- Carries the upper run of a roller chain across a machine table, so it cannot sag while it pushes a tray.
- Datum: x from the chain's middle plane toward the machine's centre, y back from the front shaft, z up from the table.
- Chain 08B: pin line at z 9.4, plates 11.8 high, pins 17 long over their ends, 200 mm/s.
- A pusher bolted to the chain passes above; its bolts stay over z 18. It presses the chain down with about 40 N.
- Sprockets have 26 teeth on a pitch radius of 52.7; the teeth reach y 34 at the front and begin again at y 562. They stand in table slots 30 wide about the chain, which end at y 58 and begin again at y 549.
- A tray rail's side stands at x 39.
- Table threads M5 at x 22, y 87, 307 and 517.
- Runs without oil near food; washed down with a cloth.
- 60 a year.

Dry running beside food points to polyethylene, and at 60 a year a moulded profile is out. The guide is milled from 10 mm HDPE sheet in one set-up: outline, groove, ramps and countersinks all from above.

The groove's floor is 3.3 mm thick. The chain's plates hang to 9.4 - 5.9 = 3.5 mm, so the floor supports them within 0.2 mm of the straight line and lies clear of them while a pin stands on top of each sprocket. At 20 mm wide, the groove leaves 1.5 mm beside each pin end.

The guide is 520 mm long, from y 37 to 557. It starts about 3 mm behind the front teeth and ends 5 mm before the rear ones, so little chain is left hanging.

At both ends the groove's floor slopes down by 1 mm over its last 6 mm, because the chain would strike a square edge. Each time a link lies flat on top of a sprocket, the chain's line drops by 52.7 × (1 - cos(180°/26)) = 0.4 mm, so the plates come in at 3.1 mm against a floor of 3.3 mm. The teeth still hold a chain that rides up 0.2 mm, but it should not do so over a square edge. Nor would a 45° chamfer do: the plates' ends are rounded to 5.9 mm and meet an edge 0.2 mm up at only 15°, so they would still strike the chamfer's upper edge. The ramps rise at 9° from 2.3 mm, which is 0.8 mm below the plates, and lift them gently.

Toward the centre it reaches 38 mm, 1 mm short of the rail. That side holds the three M5 countersunk screws, clear of the groove. The other side reaches 27 mm, which is 12 mm past the edge of the table's slots. At the front the guide bridges the last 21 mm of a slot. Even as a plain strip across its 30 mm, and with the ramp's 6 mm left out, the floor takes 40 × 30 / 4 = 300 N mm on 15 × 3.3² / 6 = 27 mm³, or 11 MPa, under half of HDPE's yield. At the rear it reaches 8 mm over the other slot. As a lip of that length, no wider than the groove, the floor takes 40 × 8 = 320 N mm on 20 × 3.3² / 6 = 36 mm³, or 9 MPa. The ramp there stops 2 mm short of the lip's root, which keeps its full thickness.

The model, in CadQuery:

```python
"""Left chain guide. y = 0 is its front end, 37 mm behind the front shaft; z = 0 lies on the table."""

import cadquery as cq

CLEAR = {3: 3.4, 4: 4.5, 5: 5.5, 6: 6.6, 8: 9.0}
SINK = {4: 9.0, 5: 11.2}  # countersinks for ISO 10642
GUIDE_L = 520
GUIDE_IN = 38
GUIDE_OUT = 27
GUIDE_T = 10
GUIDE_R = 6
GROOVE_W, GROOVE_FLOOR = 20, 3.3
RAMP_L, RAMP_DROP = 6, 1  # lead the chain's plates onto the floor
GUIDE_SCREW_IN, GUIDE_SCREW_Y = 22, (50, 270, 480)

# the chain runs along y at x = 0
guide = (
    cq.Workplane("XY", origin=(-GUIDE_OUT, 0, 0))
    .box(GUIDE_OUT + GUIDE_IN, GUIDE_L, GUIDE_T, centered=False)
    .edges("|Z")
    .fillet(GUIDE_R)
)
groove = cq.Workplane("XY", origin=(0, 0, GROOVE_FLOOR)).box(
    GROOVE_W, GUIDE_L, GUIDE_T, centered=(True, False, False)
)
guide = guide.cut(groove)

# a ramp at each end of the groove's floor
for end, inner in ((0, RAMP_L), (GUIDE_L, GUIDE_L - RAMP_L)):
    ramp = (
        cq.Workplane("YZ")
        .polyline([(end, GROOVE_FLOOR - RAMP_DROP), (inner, GROOVE_FLOOR), (end, GROOVE_FLOOR)])
        .close()
        .extrude(GROOVE_W / 2, both=True)
    )
    guide = guide.cut(ramp)

guide = (
    guide.faces(">Z")
    .workplane(origin=(0, 0, GUIDE_T))
    .pushPoints([(GUIDE_SCREW_IN, y) for y in GUIDE_SCREW_Y])
    .cskHole(CLEAR[5], SINK[5], 90)
)

result = guide
```
